- Job: press the rim of a metal diaphragm onto a valve block, vacuum tight, and carry the valve's air cylinder.
- Heights are from the block's flat sealing face, which surrounds a 19 mm cavity in a 23 mm pocket.
- Diaphragm: 22.8 mm across, 0.3 mm thick in all. Its middle domes upward by 0.5 mm when the valve opens. It must not be twisted.
- Clamping nut: M24 × 1 outside, 18 mm bore. It pushes down at height 3.5 mm, between 18.8 and 22.6 mm diameter, and is tightened to 35 N m while a spanner holds the cylinder by its flats.
- Cylinder neck: male M14 × 1 from 3.2 to 9 mm, with a 17 mm shoulder at 11 mm. Above it is a 36 mm cup, so the nut can only go on from the diaphragm's end. A 10 mm stem runs down the middle.
- Block, nut and neck are 316L, the nut silver-plated, at up to 180 °C. This side of the diaphragm sees air only.
- Quantity: 80 a year.

The nut can't pass the 36 mm cup, and a foot wide enough to hold the diaphragm can't pass the nut's 18 mm bore. So the foot is a separate ring, screwed onto the M14 neck after the nut and secured with high-temperature threadlocker, as common grades give way at about 150 °C. With the cylinder held, the nut then turns on the ring's shoulder while the ring stands still on the diaphragm.

Only a land from 20 to 21 mm diameter touches the diaphragm. With a nut factor of 0.2, 35 N m gives 35 / (0.2 × 0.024) = 7.3 kN, or about 225 MPa on 32 mm², which beds metal on metal without rubber. The nut pushes right above this land, through a flange 3.2 mm thick.

Inside the land the underside rises, to 0.8 mm above the flat diaphragm at 14 mm diameter, so the 0.5 mm dome has room. The hub is 17.6 mm across and leaves the nut 0.2 mm all round.

It is turned from 316L, so it expands with block and nut and the clamping holds when hot.

The part in build123d (millimetres):

```python
"""Clamp ring. The foot of the air cylinder's neck. Its narrow land seals the diaphragm to the valve block, and doesn't turn on it."""

from build123d import *

CAVITY = (19, 2)
DIAPHRAGM, SEAL_LAND, CLAMP_RING, RING_FLANGE = (22.8, 0.3), (20, 21), (17.6, 11), 3.5
NECK_THREAD = 14


def outline(*points):
    """A polygon; a third number rounds that corner."""
    with BuildSketch() as sketch:
        Polygon(*[p[:2] for p in points], align=None)
        for u, v, radius in (p for p in points if len(p) == 3):
            fillet(sketch.vertices().sort_by_distance((u, v, 0))[0], radius)
    return sketch.sketch


def turned(*profile, mode=Mode.ADD):
    """Revolves a profile of (diameter, z) about z."""
    revolve(Plane.XZ * outline(*[(d / 2, *rest) for d, *rest in profile]), Axis.Z, mode=mode)


(rim, foot), (hub, top) = DIAPHRAGM, CLAMP_RING
with BuildPart() as clamp:
    turned((NECK_THREAD, foot + 0.8), (CAVITY[0], foot + 0.3), (SEAL_LAND[0], foot), (SEAL_LAND[1], foot), (rim, foot + 0.4),
           (rim, RING_FLANGE), (hub, RING_FLANGE), (hub, top - 0.3), (hub - 0.6, top), (NECK_THREAD + 0.4, top), (NECK_THREAD, top - 0.2))

result = clamp.part
```
